- An inner plate of a toy robot. It ties the two side walls together, steadies the drive's plates and holds two electrical sockets.
- Datum: the plate's centre, on the robot's centre line.
- Side walls: inner faces at x = ±33, 3 mm thick, each with an upright slot of 10 × 3.2 mm at the datum's height.
- Drive plates: two, 3 mm thick, centred on x = ±6.3, meet its front face. Each has a tab 10 mm tall that grips lengthwise.
- Sockets: stuck to its rear face at x = ±16 on foam pads 12 mm wide and 16 mm tall. Plugs are pushed in and pulled out by hand, vertically.
- Room: behind its front face the drive plates run on beneath it, 13 mm below the datum. The motor lies 19 mm below the datum, the roof 29.5 mm above.
- No glue between the plates.
- Quantity: 20,000 a year.

The foam pads set the height: they are 16 mm tall, so the plate is 20 mm tall and gives them full support. That leaves 3 mm over the drive plates and 19.5 mm under the roof.

It is cut by laser from 3 mm plywood, 66 mm long between the walls. A 10 mm tab at each end enters the wall's slot. Two slits part the tab into three fingers, with the outer ones cut free 5 mm into the plate. The tab is 0.2 mm longer than the slot, so each outer finger springs by 0.1 mm and holds without glue. A lead-in at the tip lets a child start it by hand.

The drive plates' tabs pass through two slots of 10 × 3.2 mm. They lie between the two pads, which start 10 mm from the centre, so nothing covers them.

CAD program (build123d, mm):

```python
"""Cross plate."""

from build123d import *

T = 3
TAB = 10
SLOT_PLAY = 0.2  # room for a thick sheet
SLOT_W = T + SLOT_PLAY
SLIT = 0.25  # two slits part a tab into three fingers
SLIT_ROOT = 1.5  # how far they run on past the root of a plain tab
GRIP = 0.05  # a plain tab is this much longer than its slot
SPRUNG_ROOT = 5  # a sprung tab's outer fingers are cut free on both sides, this far past its root
SPRUNG_GRIP = 0.2  # each of them gives half of this, at a strain of 0.8%
TAB_LEAD = (0.3, 0.9)  # lead-in: across, along
TAB_LAND = 0.4  # a finger bears only here, behind its lead-in
TAB_NECK = 0.05  # and stands this far clear of the slot at its root
INSIDE_W = 66
CROSS_TALL = 20
GEAR_L = 6  # over the boss
SPACER_L = 3
END_PLAY = 0.6  # of the axle, the idler and the tail roller: each fills the gap between the gear plates but for this
GEAR_GAP = GEAR_L + SPACER_L + END_PLAY
PLATE_X = (GEAR_GAP + T) / 2  # middle of a gear plate
UP = (Align.CENTER, Align.MIN)


def slit_tab(x, y, way, length=TAB, sprung=True):
    """A three-fingered tab, rooted at x, y on the edge of the open sketch, that points at the angle way."""
    grip, root = (SPRUNG_GRIP, SPRUNG_ROOT) if sprung else (GRIP, SLIT_ROOT)
    half, neck, land = (length + grip) / 2, length / 2 - TAB_NECK, T - TAB_LEAD[1]
    flank = [(neck, 0), (half, land - TAB_LAND), (half, land), (half - TAB_LEAD[0], T)]
    with Locations(Location((x, y), way - 90)):
        Polygon(*flank, *[(-u, v) for u, v in reversed(flank)], align=None)
        with Locations((-length / 4, -root), (length / 4, -root)):
            Rectangle(SLIT, T + root, align=UP, mode=Mode.SUBTRACT)
        if sprung:
            with Locations((-neck - SLIT / 2, -root), (neck + SLIT / 2, -root)):
                Rectangle(SLIT, root, align=UP, mode=Mode.SUBTRACT)


# It ties the walls together, and holds the gear plates and the sockets
with BuildPart() as plate:
    with BuildSketch():
        Rectangle(INSIDE_W, CROSS_TALL)
        slit_tab(INSIDE_W / 2, 0, 0)
        slit_tab(-INSIDE_W / 2, 0, 180)
        with Locations((-PLATE_X, 0), (PLATE_X, 0)):
            Rectangle(SLOT_W, TAB, mode=Mode.SUBTRACT)
    extrude(amount=T)

result = plate.part
```
